Something has to hold the sundial's folding latitude arc. Datum: base plate top, x east and y north from the compass centre.

The arc is a plate 2.5 thick and 6 wide, centred on x 30, y 6, with its shoulders at z 20.45. Below them is a tongue 2.45 wide and 4.5 long, with a round tail under it, 1.9 across and 1.35 long, centred on x 30.25. It turns on a 1.5 mm coiled spring pin along y at z 18.8, folding 91° toward the compass. Upright needs a firm stop: a finger may push the tip outward with 10 N, 30 above the pin.

The base has M1.6 holes at (26, 2.4) and (26, 9.6). The compass bowl ends at x 22. Between z 15 and 17 the dial leaves you only x above 26.8, y -7 to 10. We make 1,500 a year.

The dial leaves a narrow gap, so the upright is the same section as the arc, 2.5 x 6, and the foot runs inward beneath the dial. The foot is 9 x 12 and 2 thick, stopping 0.25 short of the bowl, with countersunk holes for the screws.

The top is a fork: a 2.5 slot between 1.75 cheeks, with a 1.5 hole through both for the pin. Its inner top edge is rounded by 1.5 so the arc can fold over it. Low in the slot, a web 1.2 high is left on the compass side, and the arc's tail comes to rest against it.

The 10 N push puts about 80 N on that web and about 80 MPa in the cheeks beside it. The web is only 0.55 thick in the middle, growing toward the cheeks; it is the place to test.

It is milled from C360 brass bar, and both cheeks are drilled in one pass.

The part in CadQuery (millimetres):

```python
"""Arc bracket. The origin is on the base plate's top, under the middle of the upright: x 30, y 6 from the compass centre."""

import cadquery as cq

CLEAR = {1.6: 1.8, 2: 2.2}  # clearance holes for M1.6 and M2 screws
SMALL_SCREW = 1.6
SINK = {1.6: 3, 2: 3.8}
PLATE_T = 2.5
ARC_W = 6
BRACKET_H, FOOT_W, FOOT_L, FOOT_T, FORK_W, FORK_DEPTH = 20.3, 12, 9, 2, 2.5, 6
BRACKET_SCREWS = [(-4, -3.6), (-4, 3.6)]
ARC_PIN_DROP = 1.5
ARC_HOLE = 1.5
TAIL_D = 1.9
TAIL_X = 0.25
WEB_H = 1.2
WEB_CORNER = 1.1

tail_pocket = (
    cq.Workplane("XY", origin=(TAIL_X - TAIL_D / 2, 0, BRACKET_H - FORK_DEPTH))
    .box(2 * PLATE_T, FORK_W, FORK_DEPTH, centered=(False, True, False))
    .edges("|Z")
    .fillet(WEB_CORNER)
)

foot = cq.Workplane("XY", origin=(PLATE_T / 2 - FOOT_L, 0, 0)).box(
    FOOT_L, FOOT_W, FOOT_T, centered=(False, True, False)
)

fork_slot = cq.Workplane("XY", origin=(0, 0, BRACKET_H - FORK_DEPTH + WEB_H)).box(
    PLATE_T, FORK_W, FORK_DEPTH - WEB_H, centered=(True, True, False)
)

pin_hole = (
    cq.Workplane("XZ", origin=(0, 0, BRACKET_H - ARC_PIN_DROP))
    .circle(ARC_HOLE / 2)
    .extrude(ARC_W, both=True)
)

bracket = (
    cq.Workplane("XY")
    .box(PLATE_T, ARC_W, BRACKET_H, centered=(True, True, False))
    .faces(">Z")
    .edges("<X")
    .fillet(ARC_PIN_DROP)
    .union(foot)
    .cut(fork_slot)
    .cut(tail_pocket)
    .cut(pin_hole)
    .copyWorkplane(cq.Workplane("XY", origin=(0, 0, FOOT_T)))
    .pushPoints(BRACKET_SCREWS)
    .cskHole(CLEAR[SMALL_SCREW], SINK[SMALL_SCREW], 90)
)

result = bracket
```
